- Carries the small lift motor under a drone's nose.
- Datum: the motor's axis, and the underside of two longerons that run fore and aft at 48 mm either side of it.
- Longerons: 10 wide, with M4 threads from below at 22 mm ahead of the axis and 22 behind.
- Motor: its base faces up, 26 mm below the longerons, with four M3 threads on a 25 mm circle at 45° to the longerons.
- Loads: 33 N of thrust upward and 0.75 N m of torque, with vibration at 6,500 rpm.
- Motor leads drop 40 mm behind the axis and need to stay free.
- Cooling air rises round the motor. 40 a year.

This is a short bridge under two bars, so a flat aluminium plate does it, laser-cut with all its holes. It measures 58 x 110 mm, with 29 mm behind the axis, clear of the leads.

I make it 4 mm thick. Each side carries 16.5 N to its longeron. At the middle of the side slots, 20 mm from the screws, two webs with 20 mm of width together see 330/53 = 6 MPa. The thickness is there for stiffness against vibration.

The motor hangs 22 mm lower on spacers, with long M3 screws through four 3.4 mm holes. Four 4.5 mm holes take the M4 screws into the longerons. Two slots of 38 x 20 save weight and let air through, and the 12 mm centre hole lies over the motor's shaft.

The part in CadQuery (millimetres):

```python
"""Nose motor plate."""

import math
import cadquery as cq

SIDES = (-1, 1)
CLEAR = {2: 2.4, 3: 3.4, 4: 4.5, 5: 5.5}  # ISO 273 clearance holes
FRAME_Y, FRAME_T = 35, 8
FRAME_OUT = FRAME_Y + FRAME_T
PITCH_MOTOR = dict(d=57, bell=25, seat=27, seat_d=20, pilot=4, base=5, holes=25, screw=3, prop_holes=12)
NOSE_ROTOR_X = -550
LONGERON = (10, 15)
LONGERON_Y = FRAME_OUT + LONGERON[0] / 2
NOSE_PLATE_T, NOSE_PLATE_BOLT_X, TRAY_BOLT_X = 4, (NOSE_ROTOR_X - 22, NOSE_ROTOR_X + 22), -205


def polar(r, degrees):
    return r * math.cos(math.radians(degrees)), r * math.sin(math.radians(degrees))


def motor_feet(motor):
    return [polar(motor["holes"] / 2, 45 + 90 * k) for k in range(4)]


def shifted(points, x, y=0):
    return [(x + u, y + v) for u, v in points]


TRAY_BOLTS = [(x, s * LONGERON_Y) for x in (*NOSE_PLATE_BOLT_X, TRAY_BOLT_X) for s in SIDES]

plate = (
    cq.Workplane("XY", origin=(0, 0, -NOSE_PLATE_T))
    .box(58, 2 * LONGERON_Y + 14, NOSE_PLATE_T, centered=(True, True, False))
    .edges("|Z")
    .fillet(5)
    .faces(">Z")
    .workplane(origin=(0, 0, 0))
    .hole(2 * 6)
    .pushPoints([(0, -28), (0, 28)])
    .slot2D(38, 20)
    .cutThruAll()
    .pushPoints(shifted(TRAY_BOLTS[:4], -NOSE_ROTOR_X))
    .hole(CLEAR[4])
    .pushPoints(motor_feet(PITCH_MOTOR))
    .hole(CLEAR[3])
)

result = plate
```
